The lashes in an eyelash curler are pressed against this soft part by a steel edge, 0.76 mm thick with rounded corners. It wears, and the user changes it by hand. We fit 500,000 a year.

It sits in a curved steel trough. Datum: the trough's floor, on its centre line of 18.6 mm radius. The trough is 2.9 mm wide inside with 0.5 mm floor corners, and its walls stand 2.8 mm above the floor in the middle, lower towards the ends. Two peened heads, 2.2 mm across and 0.4 mm high, stand on the floor on the centre line, 6.2 mm either side of the middle. Posts limit the length to about 105° of arc.

With the jaws just closed, the edge is 4.2 mm above the floor, over the centre line. A hard squeeze of 50 N should sink it by about 1 mm. The lash line is 23 mm across. Expect skin oil, mascara and cleaning wipes.

Silicone of about 40 Shore A is soft enough for the edge to sink in, and suits skin contact and wipes. It is moulded as a solid curved strip.

The height is 4.35 mm, so the edge already presses in slightly as the jaws close and 1.5 mm stands above the walls in the middle. The strip covers 100° of arc. With its top ends rounded by 2.2 mm, the full-height face still spans 25 mm, enough for the lash line.

It is held by squeeze alone, so that it can be pulled out. The body is 3.1 mm wide in the 2.9 mm trough. A bead along each side stands out another 0.1 mm and keeps the grip if a pad comes out thin. The mould parts along these beads, which keeps flash off the working face.

The bottom edges are rounded by 0.6 mm to clear the trough's corners. Two notches underneath, 2.6 mm wide and 0.45 mm high, clear the peened heads. The top's long edges are rounded by 1.1 mm.

CAD program (CadQuery, mm):

```python
"""Pad. The origin is the centre of the trough's 18.6 mm arc, level with its floor; Z is up, and the pad's middle lies towards -Y."""

from math import sqrt
import cadquery as cq

TROUGH_R = 18.6
TROUGH_W = 2.9
FLOOR_R = 0.5  # inside
PAD_W = TROUGH_W + 0.2  # squeezed in the trough
BEAD_H, BEAD_R, BEAD_Z, BEAD_SPAN = 0.1, 0.5, 1.3, 70  # a bead along each side keeps the grip when the pad comes out thin
NOTCH_W, NOTCH_H = 2.6, 0.45  # underneath, over the peened heads on the trough's floor
PAD_H, PAD_SPAN, PAD_TOP_R, PAD_END_R = 4.35, 100, 1.1, 2.2
LINK_TIP_X = 6.2
TIP_Y = -sqrt(TROUGH_R**2 - LINK_TIP_X**2)  # on the trough's centre line


def tip_centres():
    return [(side * LINK_TIP_X, TIP_Y) for side in (-1, 1)]


pad = (
    cq.Workplane("XZ")
    .moveTo(TROUGH_R, PAD_H / 2)
    .rect(PAD_W, PAD_H)
    .revolve(PAD_SPAN, (0, 0, 0), (0, 1, 0))
    .rotate((0, 0, 0), (0, 0, 1), -90 - PAD_SPAN / 2)
)
pad = pad.edges(">Z").edges("%LINE").fillet(PAD_END_R)
pad = pad.edges(">Z").edges("%CIRCLE").fillet(PAD_TOP_R)
pad = pad.edges("<Z").edges("%CIRCLE").fillet(FLOOR_R + 0.1)

beads = (
    cq.Workplane("XZ")
    .pushPoints([(TROUGH_R + side * (PAD_W / 2 + BEAD_H - BEAD_R), BEAD_Z) for side in (-1, 1)])
    .circle(BEAD_R)
    .revolve(BEAD_SPAN, (0, 0, 0), (0, 1, 0))
    .rotate((0, 0, 0), (0, 0, 1), -90 - BEAD_SPAN / 2)
)
notches = cq.Workplane("XY").pushPoints(tip_centres()).rect(NOTCH_W, 2 * PAD_W).extrude(NOTCH_H)

result = pad.union(beads).cut(notches)
```
